Each clamp bolt of a porthole swings on a pin between two steel ears, and pulls it with up to 1,250 N at right angles. From the middle of the gap, the ears begin 5.9 mm and end 13 mm to either side; one is bored 6 mm with a 7.5 mm countersink, the other is tapped M6, the bolt's eye (bore 6 mm) fills the middle 8 mm, and a 1.6 mm nylon washer lies on each side of it. The pin goes in from the plain ear, must not work loose or stand out where it would catch hands, and lives in salt spray, with 4,000 needed a year.

With no room for a head, the pin is a screw of one diameter: 5.95 mm, 25 mm long, so it ends 0.5 mm inside each ear's face. A 3 mm hexagon socket drives it from the plain side, and thread-locking compound keeps it there.

The M6 thread is 8 mm long. It fills the tapped ear and ends under the washer, 0.5 mm short of the eye, so the bolt turns on smooth metal.

That thread end is also the weakest place. Taking the ear's support at its middle, 625 N acts on a lever of about 4.95 mm and a core of 4.8 mm, which gives roughly 290 MPa. Soft stainless steel 316 would yield, so the pin is turned from cold-drawn 316 bar.

The socket is 3 mm deep, with 1 mm more drilled for the broach's chips. It lies wholly within the plain ear, away from the highest bending.

CAD program (CadQuery, mm):

```python
"""Pivot pin. A headless screw of one diameter, borne by both ears; the end at z = 0 is threaded."""

import math

import cadquery as cq

AXLE_D = 6
AXLE_L = 25
SOCKET_AF = 3
SOCKET_L = 3
AXLE_PLAY = 0.05

pin = (
    cq.Workplane("XY")
    .circle((AXLE_D - AXLE_PLAY) / 2)
    .extrude(AXLE_L)
    .faces("<Z")
    .edges()
    .chamfer(0.7)
    .faces(">Z")
    .edges()
    .chamfer(0.3)
    .copyWorkplane(cq.Workplane("XY", origin=(0, 0, AXLE_L)))
    .polygon(6, SOCKET_AF / math.cos(math.pi / 6))
    .cutBlind(-SOCKET_L)
    .faces(">Z")
    .workplane()
    .hole(SOCKET_AF, SOCKET_L + 1)  # room for the broach's chips
)

result = pin
```
